One pattern of nut holds three valves in the deck of a benchtop vacuum instrument and the pump connection in its rear panel. A fifth is kept as a spare on another valve's neck.
- Necks: M15 x 1, stainless, through 15.5 mm holes in painted steel sheet.
- Free thread beyond the sheet: 7 mm on two valves, 5.5 mm on the third. On the pump connection it is 4 mm, of which the last 0.7 mm is chamfer.
- The valves must not turn in the deck when a hand puts 1.5 N m on a knob.
- Fitted and removed with a common spanner.
- Indoor air; wiped with ethanol.
- 150 a year, the spares included.

The pump connection decides the height. It offers 4 mm of thread, and 3.3 mm of that is full. At 3 mm high, the nut has all three of its turns on full thread, and the same nut then suits every neck.

It is 18 mm across flats, a common spanner size. That leaves 1.5 mm of metal outside the thread at the flats. With its corners turned off, the nut's face is 17.3 mm across and bears on the sheet 0.9 mm wide all round the 15.5 mm hole.

The nut is turned: hexagon bar is bored, threaded and faced to length, so the flats come with the bar. At 150 a year that needs no tooling of its own. Stainless 304 stands the ethanol and needs no plating that a spanner could chip.

The part in build123d (millimetres):

```python
"""Panel nut."""

from math import radians, tan
from build123d import *

NECK_THREAD = 15
PANEL_NUT_AF = 18
PANEL_NUT_T = 3


def outline(plane, *corners):
    """A face through corners (u, v), or (u, v, radius) for a rounded one."""
    with BuildSketch(plane) as sketch:
        Polygon(*[c[:2] for c in corners], align=None)
        for u, v, radius in [c for c in corners if len(c) == 3]:
            fillet(sketch.vertices().sort_by_distance((u, v, 0))[0], radius)
    return sketch.sketch


def half_section(*corners):
    """The (r, z) section of a turned piece."""
    return outline(Plane.XZ, *corners)


def hexagon(af, z0, z1):
    """A hexagon along z with its corners turned off at 30 degrees."""
    corner, drop = 0.6 * af, 0.12 * af * tan(radians(30))
    with BuildPart() as p:
        with BuildSketch(Plane.XY.offset(z0)):
            RegularPolygon(af / 2, 6, major_radius=False)
        extrude(amount=z1 - z0)
        revolve(half_section((0, z0), (0.48 * af, z0), (corner, z0 + drop), (corner, z1 - drop), (0.48 * af, z1), (0, z1)),
                Axis.Z, mode=Mode.INTERSECT)
    return p.part


d = NECK_THREAD
af = PANEL_NUT_AF
height = PANEL_NUT_T

with BuildPart() as p:
    add(hexagon(af, 0, height))
    Hole(d / 2)

result = p.part
```
